The side of a control cabinet must open for service and keep out splashes the rest of the time. Measured from the lower front corner of the cabinet's side, Y back and Z up:

- The side's outline runs through (0, 0), (720, 0), (720, 905), (151, 905) and (0, 643).
- The opening begins 38 mm inside that outline, and at Z 93 below.
- A flat seal 30 mm wide surrounds the opening, starting 6 mm inside the outline and at Z 61 below. It is 3 mm thick and should be pressed to 2.5 mm.
- Ten M6 nuts are fixed at Y 20 and Y 700, each at Z 75, 350 and 633; at (360, 75); and at (163, 885), (425, 885) and (700, 885).
- One person takes the cover off and carries it. A bow handle with M6 threads 120 mm apart is available.
- Salty, wet room. 60 a year.

Service is rare, so a plain screwed cover does the job, and a flat sheet leaves no folded edge to hold brine. It is 2 mm stainless 304, laser cut and passivated.

The edge lies 5 mm inside the cabinet's outline, and at Z 60 below, 1 mm outside the seal all round, so the seal is covered over its whole width. Corners are rounded to 10 mm because the sheet is carried by hand. The ten holes are 7 mm, giving M6 screws 1 mm of play to find nuts in a welded frame. The longest span between screws is 340 mm, along the lower edge; whether the seal stays pressed there is to be checked with water.

The sheet weighs about 9 kg, which one person can carry. The two handle holes lie level at Z 620, centred at Y 360. The centre of gravity is at Y 370, Z 469, which is 151 mm below them, so the cover hangs from its handle. At Z 450, about half the cabinet's height, the handle would sit 19 mm below the centre of gravity and the cover would be top-heavy: held by the handle alone, it would tip over in the hand.

The part in CadQuery (millimetres):

```python
"""Door, lying flat with its outside up: x runs back and y up the cabinet, whose lower front corner is at (-315, 150)."""

from math import cos, radians, sin
import cadquery as cq

FRONT = -315
REAR = 405
CASTOR_H = 130
PAD_T = 20
BASE = CASTOR_H + PAD_T
KNEE = 793
TOP = 1055
SLOPE = 30
SHEET = 2
FASCIA_L = (TOP - KNEE) / cos(radians(SLOPE))
BROW = FRONT + FASCIA_L * sin(radians(SLOPE))
OUTLINE = [(FRONT, BASE), (REAR, BASE), (REAR, TOP), (BROW, TOP), (FRONT, KNEE)]
DOOR_SCREWS = [(y, z) for y in (FRONT + 20, REAR - 20) for z in (BASE + 75, 500, KNEE - 10)] + [(45, BASE + 75), (BROW + 12, TOP - 20), (110, TOP - 20), (REAR - 20, TOP - 20)]
HANDLE_SCREWS = [(-15, 770), (105, 770)]  # well above the centre of gravity, so that the cover hangs from its handle


def outline(inset, sill=0, r=10):
    """The cabinet's side, drawn in by inset, with its lower edge raised by sill."""
    return (
        cq.Workplane("XY")
        .polyline([(y, max(z, BASE + sill)) for y, z in OUTLINE])
        .close()
        .offset2D(-inset, "intersection")
        .extrude(SHEET)
        .edges("|Z")
        .fillet(r)
    )


door = (
    outline(5, 55)
    .faces(">Z")
    .workplane(origin=(0, 0, 0))
    .pushPoints(DOOR_SCREWS + HANDLE_SCREWS)
    .hole(7)
)

result = door
```
